- Leads 9 mm toy treats from a plush dog's mouth back to its neck, by their own weight.
- Datum: midway between the ends of two screw pegs, which stand 1.5 mm out from the flat mouth seat inside the face.
- Seat: upright; 2.2 mm screws 17 mm to each side. The mouth opening's centre lies 4 mm below the screws. A soft lip piece, 28 mm across with an ear at each screw, must be clamped evenly against the seat.
- Neck: a funnel 20 mm wide inside, its axis 51 mm behind the datum. Its front rim is 25 mm below the datum; a shroud rises round its sides and back.
- The head, with this part, nods 5 degrees each way about a cross axis 51 mm behind and 24 below the datum. It must not touch the funnel, and no treat may fall between them.
- Fitted from behind before the head is closed.
- 200,000 a year. Tools take one slide; none is better.

A straight tube can be drawn from a plain two-plate mould, so I avoid a bend. It falls at 20 degrees, enough for a ball to roll, and the flange is slanted to it so that it stands upright on the seat. PP is cheap and slippery.

The bore narrows from 13.7 mm at the mouth to 12.6 at the end. That is the core's draft, and a 9 mm treat still has 3.6 mm to spare. Walls are about 1.4 mm.

The flange is 1.5 mm thick. Its disc sits 4 mm below the screw line, round the mouth, and two ears carry the screws, so the lip piece is clamped at its rim and at both ears.

The far end is mitred. The floor stops at 47 mm, just inside the funnel's front rim and about 1.6 mm above it; a full nod takes 0.8 mm of that. The roof runs on 10 mm further over the funnel and turns a fast treat down.

The model, in FreeCAD:

```python
"""Throat. The tube that leads treats from the mouth to the neck. Z runs down it, its flange stands upright, and its roof runs on over the funnel."""

import math
import FreeCAD as App
import Part
from FreeCAD import Vector

DRAFT = 0.7
PIN_DRAFT = 0.55
WALL = 1.5
SMALL_SCREW_D = 2.2
MOUTH_Z = 104
MOUTH_FLANGE = 28
MOUTH_EAR = 8
THROAT_Z, THROAT_BORE, THROAT_LENGTH, THROAT_HOOD, THROAT_SCREW_X = 108, 12.6, 47, 10, 17
CHUTE_FALL = 20


def pad(length, width, start, end, radius):
    """A rectangle with round corners, extruded along Z from start to end."""
    box = Part.makeBox(length, width, end - start, Vector(-length / 2, -width / 2, start))
    return box.makeFillet(radius, [e for e in box.Edges if e.BoundBox.ZLength > (end - start) / 2])


def rise(diameter, start, end, draft=DRAFT):
    """Extrudes a disc along Z from start to end, narrowing by the draft."""
    height = end - start
    radius = diameter / 2
    return Part.makeCone(radius, radius - height * math.tan(math.radians(draft)), height, Vector(0, 0, start))


def between(x=(-200, 200), y=(-200, 200), z=(-200, 300)):
    return Part.makeBox(x[1] - x[0], y[1] - y[0], z[1] - z[0], Vector(x[0], y[0], z[0]))


def throat_mitre(start, end):
    half, low, high = THROAT_BORE / 2, THROAT_LENGTH, THROAT_LENGTH + THROAT_HOOD
    points = [(half + 3, low), (half - 2, low), (2 - half, high), (half + 3, high)]
    outline = [Vector(start, y, z) for y, z in points + points[:1]]
    return Part.Face(Part.makePolygon(outline)).extrude(Vector(end - start, 0, 0))


end = THROAT_LENGTH + THROAT_HOOD
drop = (THROAT_Z - MOUTH_Z) * math.cos(math.radians(CHUTE_FALL))

flange = Part.makeCylinder((MOUTH_FLANGE - 1.5) / 2, 24, Vector(0, drop, -12))
flange = flange.fuse(pad(2 * THROAT_SCREW_X + MOUTH_EAR, MOUTH_EAR, -12, 12, MOUTH_EAR / 2 - 0.1)).removeSplitter()
flange = flange.common(between(z=(0, WALL)).rotated(Vector(0, 0, 0), Vector(1, 0, 0), CHUTE_FALL))

tube = rise(THROAT_BORE + 4.2, -4, end)
tube = tube.cut(between(z=(-20, 0)).rotated(Vector(0, 0, 0), Vector(1, 0, 0), CHUTE_FALL))

part = flange.fuse(tube).removeSplitter()
part = part.cut(rise(THROAT_BORE + 1.2, -4, end + 1, PIN_DRAFT))
part = part.cut(throat_mitre(-12, 12))
for side in (1, -1):
    part = part.cut(Part.makeCylinder((SMALL_SCREW_D + 0.7) / 2, 24, Vector(side * THROAT_SCREW_X, -0.25, -12)))

result = part.removeSplitter()
Part.show(result)
```
